Inside the front of a reticle pod hangs a retainer on two parallel links, and this part carries the upper link's fixed pivot from the roof. With heights from the shell's underside and y from its centre, the roof's flat rim is at z = 160 mm between y = -93.8 and -83 mm, and the pivot, a 4 mm pin 50 mm long that is tight in the link, lies along x at y = -89.5 and z = 145.5 mm. The link is 35 mm wide, 8 mm deep with round ends and 17 mm between pins; it swings from 32° to 73° off the vertical, towards the back, and the retainer's cushions load it with 6 N at most. A pane stands at y = -94 mm, and the retainer's top, at rest at z = 138.5 mm with its front face at y = -84 mm, moves up and back from there. No air may leak through the roof at this joint; 100 a year, for ISO class 5.

What is needed is a small fork that hangs from a narrow rim. I mill it from dissipative polycarbonate as a block 52 mm wide, 9.5 mm deep and 18.5 mm high, which fits the rim and stays 0.5 mm off the pane. Its lower end is 3 mm above the resting retainer.

A 36 mm gap takes the link with 0.5 mm on each side. The two ears, 8 mm wide, have 4.1 mm bores in which the pin turns, and the 50 mm pin ends 1 mm inside each outer face.

The gap's roof is 4.5 mm above the pivot. The link's round end, 4 mm in radius, turns below it, and the roof stops the link only about 5° past level, well past its working swing. I keep the radius of the gap's corners to 0.4 mm at most, which a square-ended cutter gives from below. They then end above the link's square edges, even when it lies against an ear. With a radius of 1.6 mm they would touch these edges as soon as the link shifts 0.06 mm sideways, so that it rubs or binds.

Above the gap 10 mm of solid remain for two M3 threads, 22 mm apart. They are 7.5 mm deep and blind, so no air gets through along the threads. That alone doesn't seal the joint: air can still pass the screws' heads, go down their holes in the roof and come out between the dry faces. I therefore bond the bracket to the rim with a solvent-free, low-outgassing epoxy, in an unbroken ring round each hole. The screws press the joint together while it cures, and the bracket then stays on for good. If the link's whole 6 N push level towards the pane, the two ears together bend with 6 × 4.5 = 27 N·mm, about 0.1 MPa at their root.

The part in build123d (millimetres):

```python
"""Retainer bracket, drawn upside down: z = 0 is the face that is bonded under the shell's top, and z runs down from there.
y = 0 is the back face, at y = -84 in the shell. The screw holes are blind, and the bond runs unbroken round each."""

from build123d import *

SHELL_H = 173
TOP_T = 13
TOP_Z = SHELL_H - TOP_T
HANGER_SCREWS = [(-11, -89), (11, -89)]
RETAINER_W = 52
RETAINER_GAP = 36
RETAINER_Y = -84
BRACKET_D, BRACKET_EAR, BRACKET_TAPPED = 9.5, 4, 7.5
HANGER_ROOF = 10
SWING_Y = -89.5
SWING_ZS = (40, 145.5)
HINGE_D = 4
ROOF_R = 0.4  # at most, so that the gap's corners clear the link's square edges
RUN = 0.05
pin = TOP_Z - SWING_ZS[1]
floor = HANGER_ROOF
screws = HANGER_SCREWS

with BuildPart() as bracket:
    Box(RETAINER_W, BRACKET_D, pin + BRACKET_EAR, align=(Align.CENTER, Align.MAX, Align.MIN))
    with BuildSketch(Plane.XZ), Locations((0, floor)):
        RectangleRounded(RETAINER_GAP, 2 * pin, ROOF_R, align=(Align.CENTER, Align.MIN))
    extrude(amount=BRACKET_D, mode=Mode.SUBTRACT)
    with Locations((0, SWING_Y - RETAINER_Y, pin)):
        Cylinder(HINGE_D / 2 + RUN, RETAINER_W, rotation=(0, 90, 0), mode=Mode.SUBTRACT)
    with Locations((0, -RETAINER_Y)), Locations(*screws):
        Hole(3 / 2, BRACKET_TAPPED)  # M3

result = bracket.part
```
